In each powered hip and knee of an exoskeleton, a crossed roller bearing carries the output. This part holds the bearing's outer ring in the joint housing.

Datum: joint axis and the housing's flat face, which reaches out to 125 mm diameter.
- Outer ring: 100 mm across, split, standing 4.5 mm above the face. It must be pressed shut.
- Inside it a hub 85 mm across turns. An arm sweeps 8 mm above the face, and a band of 120 mm inner diameter turns outside. Beyond 122 mm diameter the arm steps down to 0.2 mm above the face, with a 3 mm fillet in the step.
- Two 5 mm stop pins rise from the housing on a 110 mm circle, 157.4° apart at the knee and 187.4° at the hip. Each may take 2.3 kN above this part, which should support it.
- An angle sensor's read head needs two M2.5 threads on the same circle, 18° apart.
- Tilting load on the bearing: 134 N m.
- One design for all joints; 240 a year.

Pressing the split bearing ring shut decides the section. A 3 mm lip, open to 88 mm, lies on the bearing, and the ring's foot stays 0.4 mm clear of the housing. The screws' force therefore goes into the bearing and not into the housing face.

The top lies 7.5 mm above the face, 0.5 mm under the arm. The outside is 118 mm, 1 mm inside the turning band. Its upper edge clears the fillet in the arm's step by 0.3 mm.

Eight countersunk M3 screws sit on the 110 mm circle, unevenly spaced to leave room for pins and sensor. The tilting moment adds roughly 4 × 134 / (8 × 0.11) = 0.6 kN to the most loaded one.

Three reamed 5.03 mm holes serve both pin spacings, since hip and knee share the first pin. They hold each pin close to its load.

The ring is turned from 7075-T6 bar, so bore and lip come from one axis, then drilled on the mill and anodised black.

CAD program (CadQuery, mm):

```python
"""Clamp ring. Z runs along the joint axis, and the housing's flat face lies at z = -11. In the tables, -1 is the hip and 1 the knee."""

import math
import cadquery as cq

PELVIS_SLOPE = 35
HIP_RANGE = (-30, 105)
KNEE_RANGE = (0, 105)
CLEARANCE = {2.5: 2.9, 3: 3.4, 4: 4.5, 5: 5.5, 6: 6.6, 8: 9}
SUNK_HEAD = 2.24  # ISO 10642 head, in thread diameters
SLOT_W = 11  # the housing's flat face lies this far below z = 0
ARM_ANGLE = {-1: 180 - PELVIS_SLOPE, 1: 270}  # where the output arm points
ARM_SWEEP = {-1: (ARM_ANGLE[-1] - HIP_RANGE[1], ARM_ANGLE[-1] - HIP_RANGE[0]), 1: (ARM_ANGLE[1] - KNEE_RANGE[1], ARM_ANGLE[1] - KNEE_RANGE[0])}
STOP_MARGIN = 26.2
ROLLER_OD = 100
ROLLER_B = 13
ROLLER_Z = -19.5
RING_PCD, RING_OD, RING_TOP, RING_GAP = 110, 118, -3.5, 0.4  # the clamp ring stands clear of the housing, so its screws press the split outer ring shut
RING_SCREWS = (31, 68, 106, 170, 210, 257, 300, 341)
RING_PINS = {way: (0, ARM_SWEEP[way][1] - ARM_SWEEP[way][0] + 2 * STOP_MARGIN) for way in (-1, 1)}
READER_ANGLE, READER_SCREWS = 276, (-9, 9)
PILOT_PLAY = 0.02


def polar(r, angle):
    return r * math.cos(math.radians(angle)), r * math.sin(math.radians(angle))


top, foot, bore = ROLLER_Z + ROLLER_B, RING_GAP - SLOT_W, ROLLER_OD + 2 * PILOT_PLAY
profile = [(88, RING_TOP), (88, top), (bore, top), (bore, foot + 0.5), (bore + 1, foot), (RING_OD, foot), (RING_OD, RING_TOP)]
ring = (
    cq.Workplane("XZ")
    .polyline([(d / 2, z) for d, z in profile])
    .close()
    .revolve(360, (0, 0, 0), (0, 1, 0))
)
ring = (
    ring.faces(">Z")
    .workplane(origin=(0, 0, 0))
    .pushPoints([polar(RING_PCD / 2, a) for a in RING_SCREWS])
    .cskHole(CLEARANCE[3], SUNK_HEAD * 3, 90)
)
ring = (
    ring.faces(">Z")
    .workplane(origin=(0, 0, 0))
    .pushPoints([polar(RING_PCD / 2, a) for a in sorted({*RING_PINS[-1], *RING_PINS[1]})])
    .hole(5.03)
)
ring = (
    ring.faces(">Z")
    .workplane(origin=(0, 0, 0))
    .pushPoints([polar(RING_PCD / 2, READER_ANGLE + a) for a in READER_SCREWS])
    .hole(2.5)
)

result = ring
```
